An air shower's left cabinet is 400 mm wide, 1000 mm deep and 2050 mm high, and this front half of its skin meets the rear half at mid-depth after being lowered over a finished plenum. From the chamber face, mid-depth and bottom edge, the opening for the inner wall panels ends at 390 mm, their 10 mm foam tape seats 16 mm back, and their M5 screws lie at 373 mm, 150, 430, 680, 980, 1280, 1580, 1690 and 1900 mm up; the door frame's M5 screws, needing 1.5 mm of adjustment, lie at 477.5 mm, 100, 510, 1740 and 1860 mm up, and two 22 mm lamps sit in the front face at 142 and 258 mm, 1660 mm up. The cabinet's floor and top are welded in flush with the skin's two ends, and their 25 mm flanges stand against its walls inside. A crane pulls 2.23 kN on 120 mm of the front wall, alcohol is used for wiping, and 200 are needed yearly.

The skin has to carry the cabinet as well as cover it, so door post, front wall, half the outer wall and a 20 mm seam flange are folded from one sheet of 1.2 mm DC01. The crane's pull gives 2230 / (120 × 1.2) = 15 MPa in the front wall. Being open towards the rear half, the shell can be lowered over the plenum.

Beside the opening the post steps back 16 mm into a rebate 28 mm wide. That holds the tape and, next to it, eight Ø7.1 holes for pressed-in standoffs that take the panel screws. The rebate stops 25.5 mm short of both ends, which clears the flanges of floor and top by 0.5 mm.

Four Ø8 holes give the door frame's M5 screws 1.5 mm of play each way. The lamps get Ø22.3 holes. The long bends have a 3 mm inside radius. Laser cutting and folding need no tool of their own for 200 a year, and powder coat stands the alcohol.

The part in FreeCAD (millimetres):

```python
"""Left front shell."""

import FreeCAD as App
import Part
from FreeCAD import Vector

DEPTH = 1000
HEIGHT = 2100
CABINET_W = 400
BASE_H = 50
T = 1.2
FLANGE = 25
STANDOFF_HOLE = {3: 4.2, 5: 7.1}
CONTROL_HOLE = 22.3  # IEC 60947-5-1 panel hole
FRAME_HOLE = 8
SEAM_FLANGE, SHELL_R = 20, 3  # SHELL_R is the inside radius of all five bends
OPENING_Y, REBATE_U, REBATE_W = 390, 16, 28  # the panels lie flush in a rebate
REBATE_Y = OPENING_Y - REBATE_W
GRILLE_Z, NOZZLE_PANEL_Z, SERVICE_Z = (140, 540), (680, 1680), (1680, 2010)
SCREW_INSET = 17
SCREW_Y = OPENING_Y - SCREW_INSET
POST_SCREW_Z = {GRILLE_Z: (200, 480), NOZZLE_PANEL_Z: (730, 1030, 1330, 1630), SERVICE_Z: (1740, 1950)}
FRAME_SCREW_Z = (150, 560, 1790, 1910)
SIGNAL_Z, SIGNAL_PITCH = 1710, 116
FRAME_D = 45


def strip(path, t, radius):
    """Section of sheet folded at right angles. The path runs along one face, with the metal on its left; radius: inside."""
    points = [Vector(*p) for p in path]
    ways = [(b - a).normalize() for a, b in zip(points, points[1:])]
    lefts = [Vector(-w.y, w.x, 0) for w in ways]
    edges = []
    for depth in (0, t):
        here = points[0] + lefts[0] * depth
        for corner, a, b in zip(points[1:], ways, ways[1:]):
            left_turn = a.cross(b).z > 0
            setback = radius + t if left_turn else radius
            centre = corner + (b - a) * setback
            r = setback - depth if left_turn else setback + depth
            start, end = centre - b * r, centre + a * r
            middle = centre + (a - b).normalize() * r
            edges.append(Part.makeLine(here, start))
            edges.append(Part.Arc(start, middle, end).toShape())
            here = end
        edges.append(Part.makeLine(here, points[-1] + lefts[-1] * depth))
    edges.append(Part.makeLine(points[0], points[0] + lefts[0] * t))
    edges.append(Part.makeLine(points[-1], points[-1] + lefts[-1] * t))
    return Part.Face(Part.Wire(Part.sortEdges(edges)[0]))


def holes(places, axis, d, reach):
    """Cutters for round holes, through whatever lies within reach of the places."""
    return [Part.makeCylinder(d / 2, 2 * reach, p - axis * reach, axis) for p in places]


def shell():
    """Half a cabinet's skin: rebate, door post, end face, half the outer wall, seam flange."""
    tall = HEIGHT - BASE_H
    path = [(REBATE_U, -REBATE_Y), (REBATE_U, -OPENING_Y), (0, -OPENING_Y), (0, -DEPTH / 2), (CABINET_W, -DEPTH / 2), (CABINET_W, 0), (CABINET_W - SEAM_FLANGE, 0)]
    skin = strip(path, T, SHELL_R).extrude(Vector(0, 0, tall))

    # the rebate stops short of floor and top
    notch_h = 2 * FLANGE + 1
    cutters = [
        Part.makeBox(2 * REBATE_U, 2 * REBATE_W, notch_h, Vector(0, -OPENING_Y - T - SHELL_R, z - notch_h / 2))
        for z in (0, tall)
    ]

    post_screws = [Vector(REBATE_U, -SCREW_Y, z - BASE_H) for row in POST_SCREW_Z.values() for z in row]
    cutters += holes(post_screws, Vector(1, 0, 0), STANDOFF_HOLE[5], T)
    frame_screws = [Vector(0, (FRAME_D - DEPTH) / 2, z - BASE_H) for z in FRAME_SCREW_Z]
    cutters += holes(frame_screws, Vector(1, 0, 0), FRAME_HOLE, T)
    lamps = [Vector((CABINET_W + s * SIGNAL_PITCH) / 2, -DEPTH / 2, SIGNAL_Z - BASE_H) for s in (-1, 1)]
    cutters += holes(lamps, Vector(0, 1, 0), CONTROL_HOLE, T)
    return skin.cut(cutters)


piece = shell()

result = piece.mirror(Vector(0, 0, 0), Vector(0, 1, 0))
Part.show(result)
```
